A bench lapping machine has a hand lever that sinks its ring gear. On the lever's pivot side, two columns 270 mm apart, front and rear, stand between the bottom rails and the main deck. Design one column that serves both places.

Heights count from the rail's top face, which is 30 mm wide:
- Main deck: underside at 314.
- Gear deck: 158 to 168. It meets the column's two inward sides, 15 mm from the column's centre.
- Lever pivot: a 9.95 mm pin, front to back, at 286. The lever's 6 mm thick cheek runs 2.6 mm inside the column.
- Front column only: an inverter bracket on the front face, held by M4 screws at 70 and 106.

50 N on the lever's knob, 525 mm out, works against springs at 180 mm. Each pin is therefore lifted with 50 × (525/180 − 1)/2 = 48 N. Both pins must lie on one line. The place is indoors and damp. We need 240 a year.

The column joins two decks and holds a pivot pin, so I use a 314 mm length of 30 × 30 × 3 mm square tube in S235. It is as wide as the rail, and it welds to the rail and to both decks.

The pin passes through both walls. They hold it over 30 mm, so it stays square although the lever hangs on its end. Strength is no issue: the inner wall takes about 61 N on 10 × 3 mm, or 2 MPa.

Welding would pull separately drilled holes out of line. The 10 mm holes are therefore drilled and reamed through both columns once the frame is welded. The program shows them finished, but the column goes to the welder without them: full 10 mm holes would leave nothing to ream.

S235 rusts in a damp place, so the welded frame is painted. Its holes are plugged meanwhile, as the pin has only 0.05 mm of play.

Nobody can hold a nut inside a closed tube, so the bracket's two holes are 6 mm, countersunk to 7 mm, for flush M4 rivet nuts. The rear column has the same holes and leaves them empty, which keeps it one part. During welding, when both ends are being closed, they let the hot air out.

The part in CadQuery (millimetres):

```python
"""Pivot post."""

import cadquery as cq

RIVET_HOLE, RIVET_SINK = 6, 7  # for M4 rivet nuts
CASE_H = 376
CASE_Z = 24  # height of the feet
CASE_TOP = CASE_Z + CASE_H
SHEET = 1.5  # thickness of the casing's sheet
COVER_TOP = CASE_TOP - SHEET
PILLAR_H = 17
TUBE = 30
TUBE_R = 4
POST_WALL = 3
RAIL_Z = 28  # underside of the bottom rails, above the bench
RAIL_TOP = RAIL_Z + TUBE
DECK_T = 8
DECK_TOP = COVER_TOP - SHEET - PILLAR_H
DECK_Z = DECK_TOP - DECK_T
PIVOT_Z = 344
PIVOT_D = 10
BRACKET_SCREW_Z = (128, 164)


def rounded_bar(width, radius):
    return cq.Workplane("XY").rect(width, width).extrude(DECK_Z - RAIL_TOP).edges("|Z").fillet(radius)


def rivet_seat(body, face, points, wall):
    """The hole of a flush rivet nut."""
    return body.copyWorkplane(face).pushPoints(points).cskHole(RIVET_HOLE, RIVET_SINK, 90, wall)


front = cq.Workplane("XZ", origin=(0, -TUBE / 2, 0))

post = rounded_bar(TUBE, TUBE_R).cut(rounded_bar(TUBE - 2 * POST_WALL, TUBE_R - POST_WALL))
post = post.copyWorkplane(front).pushPoints([(0, PIVOT_Z - RAIL_TOP)]).hole(PIVOT_D, TUBE)
post = rivet_seat(post, front, [(0, z - RAIL_TOP) for z in BRACKET_SCREW_Z], POST_WALL)

result = post
```
